A fork truck has to pick up our 250 kg welding robot by two pockets, one each side of its base. You have the pocket's body, 600 a year.

Measure y outward from the robot's middle plane and z up from the floor. A 10 mm steel foot, to be screwed to the base, ends in a straight edge at y = 259, 324 long, with its underside at z = 24. Your piece joins that edge and must wrap round a tine up to 120 wide and 45 thick, which enters lengthwise above the foot. The base's round wall reaches y = 172.

The tine lifts from below. Count 1.25 kN per pocket, doubled for bumps, wherever the tine happens to lie. Expect scraping, rain and chipped paint.

The tine has to lift against something above it, so the body is a channel on its side, open toward the base: a short leg to the foot, an upright web, and a long top leg that rests on the tine. The web's outside stands at y = 335 and the top leg ends at y = 182. That leaves about 148 of width, and 77 of height over the foot.

The widest tine, pushed inward, bears 94 from the web. 2.5 kN × 94 over a section of 324 × 4²/6 = 864 mm³ gives 272 MPa. S355 holds that at 4 mm; 3 mm would see about 480.

But a narrower tine, pushed inward, bears farther out. One 80 wide bears 114 from the web, for 330 MPa, and a load at the leg's edge, 149 from the web, gives 431. S355 yields at 355, so a 4 mm leg could be bent for good. The plate is therefore 5 mm: 2.5 kN × 148 over 324 × 5²/6 = 1350 mm³ gives 274 MPa at worst.

The short leg stops at the foot's edge, 76 from the web's outside. That also suits the brake: the short leg is folded first, and the long one can then close over it. The top leg is notched at both ends and its inner corners are cut off. Laser and brake need no tooling, and the pocket is powder-coated with its foot.

The part in build123d (millimetres):

```python
"""Fork pocket. A channel that opens toward the base; the web's outside is y = 0, the underside z = 0."""

import math
from build123d import *

FAR = (0, 1, 0)
UP = (0, 0, 1)
DOWN = (0, 0, -1)
REAR = (1, 0, 0)


def spot(x, y, z, out):
    """A plane through the point, facing out."""
    return Plane((x, y, z), x_dir=FAR if out[0] else REAR, z_dir=out)


def level(z, out=UP):
    return spot(0, 0, z, out)


def figure(points, radius=0):
    """A face through corners (u, v) or (u, v, radius)."""
    if sum(a[0] * b[1] - b[0] * a[1] for a, b in zip(points, [*points[1:], points[0]])) < 0:
        points = points[::-1]
    tips, edges, turns = [Vector(p[:2]) for p in points], [], []
    for k, (p, tip) in enumerate(zip(points, tips)):
        r = p[2] if len(p) > 2 else radius
        a, b = (tips[k - 1] - tip).normalized(), (tips[(k + 1) % len(tips)] - tip).normalized()
        half = math.radians(a.get_angle(b)) / 2
        leg, crown = (r / math.tan(half), (a + b).normalized() * (r / math.sin(half) - r)) if r else (0, Vector())
        turns.append((tip + a * leg, tip + crown, tip + b * leg))
    for (start, middle, end), after in zip(turns, turns[1:] + turns[:1]):
        if start != end:
            edges.append(Edge.make_three_point_arc(start, middle, end))
        if end != after[0]:
            edges.append(Edge.make_line(end, after[0]))
    return Face(Wire(edges))


def oblong(u0, u1, v0, v1, radius=0):
    return figure([(u0, v0), (u1, v0), (u1, v1), (u0, v1)], radius)


def brick(x0, x1, y0, y1, z0, z1):
    return Solid.make_box(x1 - x0, y1 - y0, z1 - z0, Plane((x0, y0, z0)))


def flange(root, outward, up, width, height, t, wider=0, radius=0):
    """A sheet-metal wall bent up square, at an inside radius of t unless given. root: the middle of its outside corner;
    height: outside; wider: how far the wall runs on past each end of its bend."""
    plane, r = Plane(root, x_dir=outward, z_dir=Vector(outward).cross(Vector(up))), (radius or t) + t
    knee = Solid.revolve(oblong(-t, 0, -width / 2, width / 2).moved(Plane.XZ.location), -90, Axis((-r, 0, 0), UP))
    wall = [brick(-t, 0, r, height, -width / 2, width / 2)]
    if wider:
        wall.append(brick(-t, 0, r + t, height, -width / 2 - wider, width / 2 + wider))
    return knee.moved(Pos(0, r, 0)).fuse(*wall).moved(plane.location)


FORK_L = 324
FORK_Y = 335
FORK_H = 92
FORK_T = 5  # holds a tine that bears at the top leg's edge
FORK_EAR_Y = 172
FORK_SEAM = 76

half, t, ear = FORK_L / 2, FORK_T, FORK_Y - FORK_EAR_Y
with BuildPart() as part:
    add(brick(-half, half, 0, t, 2 * t, FORK_H - 2 * t))
    add(flange((0, 0, 0), DOWN, FAR, FORK_L, FORK_SEAM, t))
    add(flange((0, 0, FORK_H), UP, FAR, FORK_L, ear - 10, t))
    with BuildSketch(level(FORK_H - t)):
        add(figure([(half + 1, 34), (half - 17, 48, 6), (half - 17, 102, 6), (half + 1, 116)]))
        add(figure([(half + 1, 126), (half + 1, ear), (half - 42, ear)]))
        mirror(about=Plane.YZ)
    extrude(amount=t, mode=Mode.SUBTRACT)

result = part.part
```
